This panel hangs between a drone's two lengthwise frames and carries its equipment and fuel. Datum: 8 mm ahead of the spinner tip, y aft; x from the centre.

- Frames: 4 mm thick, inner faces at x ±106, standing on the panel. Bond strength alone must not hold the load.
- Firewall: rear face y 711, 9 mm thick. Nose-leg bolt heads stick out about 8 mm at x ±20, level with the panel.
- Cross frame: front face y 1252. Another, at y 940 to 943, crosses the panel.
- Steering servo: shaft at x 0, y 754; body 40 × 20 mm reaching aft, screws on 48 × 10 mm.
- Equipment: 130 × 100 mm, rising through at y 855; its plate has M4 screws at x ±78, y 819 and 891.
- Tank: 206 × 244 mm, rising through at y 1098; its plate has M4 screws at x ±117, y 1008, 1098 and 1188.
- Load: 15 kg at 10 g, downwards.
- 60 a year.

At 10 g the load is 15 × 98 = 1.5 kN, pulling the panel away from the frames above it. I therefore cut six slots, some of them open to an edge, along each frame line for hooked tenons: each 26.5 mm slot lets a hook drop through and slide 10 mm, until its toe lies under the panel. Twelve hooks carry about 125 N each on average, and the glue only stops them sliding back.

Laser-cut 4 mm birch plywood gives all slots and openings in one operation.

The tank needs a 212 × 248 mm opening, which uses up the whole width between the frames. Aft of y 943 the panel therefore widens from 220 to 248 mm, so that a strip remains outside the frames for the tank plate's screws. At the slots this strip is still 13.7 mm wide.

The equipment opening is 136 × 106 mm. Two tabs enter the firewall, and a 14 mm deep recess between them clears the bolt heads.

CAD program (FreeCAD, mm):

```python
"""Floor. Carries the steering servo, the bay plate and the tank plate."""

import FreeCAD as App
import Part
from FreeCAD import Vector

BELLY_HATCH = (855, 146, 210, 20)
TANK_HATCH = (1098, 280, 288, 20)
FIREWALL_Y, FIREWALL = 702, 9
FRAMES = {"tank": (940, 3), "gear": (1252, 4), "bay": (1450, 4), "canister": (1800, 4), "boom": (2060, 4), "tail": (2300, 4)}  # y, thickness
KEEL_X = 106
KEEL = 4
FLOOR = 4
KEEL_HOOKS = (814, 886, 953, 1069, 1133, 1239)  # the floor hangs on hooked tenons: y of their throats
HOOK_NECK, HOOK_TOE, HOOK_PLAY = 16, 10, 0.5  # the toe is square; filled epoxy takes up the play
FLOOR_TABS = (-94, 94)
SHORT_TAB = 20
BAY_OPENING = (136, 106)
BAY_SCREWS = (156, 72)
TANK_PLATE, TANK_OPENING, TANK_PLATE_SCREWS = (248, 200), (212, 248), (234, 180)  # x by y, about the middle of the tank
TANK_Y = TANK_HATCH[0]
TANK_R = 30
NOSE_Y = 630
SERVO_HOLES = [(x, y) for x in (-34, 14) for y in (-5, 5)]
SERVO_SEAT = (41, 21)
SERVO_MIDDLE = -10
ROD_INSET = 12
RODS = {"aileron": 90, "elevator": 130, "rudder": 40, "steering": 100, "throttle": 180}


def link_length(kind):
    return RODS[kind] + 2 * ROD_INSET


STEER_SERVO_Y = NOSE_Y + link_length("steering")
BAY_Y = BELLY_HATCH[0]
BAY_SCREW_SPOTS = [(a * BAY_SCREWS[0] / 2, BAY_Y + b * BAY_SCREWS[1] / 2) for a in (1, -1) for b in (-1, 1)]
TANK_PLATE_SPOTS = [(a * TANK_PLATE_SCREWS[0] / 2, TANK_Y + b * TANK_PLATE_SCREWS[1] / 2) for a in (1, -1) for b in (-1, 0, 1)]


def block(x, y, width, height):
    """A box as thick as the floor, centred on x, y."""
    return Part.makeBox(width, height, FLOOR, Vector(x - width / 2, y - height / 2, 0))


def pad(x, y, width, height, corner):
    box = block(x, y, width, height)
    return box.makeFillet(corner, [e for e in box.Edges if e.BoundBox.ZLength > FLOOR / 2])


def servo_cutout(x, y, angle):
    cutters = [block(SERVO_MIDDLE, 0, *SERVO_SEAT)]
    cutters += [Part.makeCylinder(1.6, FLOOR, Vector(a, b, 0)) for a, b in SERVO_HOLES]
    for cutter in cutters:
        cutter.rotate(Vector(0, 0, 0), Vector(0, 0, 1), angle)
        cutter.translate(Vector(x, y, 0))
    return cutters


def hook_slots(play, ahead=0):
    """For the hooks of both keels, when these stand so far ahead of their place."""
    places = [(side * (KEEL_X + KEEL / 2), y + (HOOK_TOE - HOOK_NECK) / 2 - ahead) for side in (1, -1) for y in KEEL_HOOKS]
    return [block(x, y, KEEL + play, HOOK_NECK + HOOK_TOE + play) for x, y in places]


front, step, rear = FIREWALL_Y + FIREWALL, sum(FRAMES["tank"]), FRAMES["gear"][0]

floor = block(0, (front + rear) / 2, 2 * (KEEL_X + KEEL), rear - front)
floor = floor.multiFuse(
    [block(0, (step + rear) / 2, TANK_PLATE[0], rear - step)]
    + [block(x, front, SHORT_TAB, 2 * FIREWALL) for x in FLOOR_TABS]
).removeSplitter()

cutters = [pad(0, front, 120, 28, 6), pad(0, BAY_Y, *BAY_OPENING, 6), pad(0, TANK_Y, *TANK_OPENING, TANK_R)]
cutters += servo_cutout(0, STEER_SERVO_Y, -90)
cutters += hook_slots(HOOK_PLAY, ahead=HOOK_TOE)
cutters += [Part.makeCylinder(2.25, FLOOR, Vector(x, y, 0)) for x, y in BAY_SCREW_SPOTS + TANK_PLATE_SPOTS]
for cutter in cutters:
    floor = floor.cut(cutter)

result = floor.removeSplitter()
Part.show(result)
```
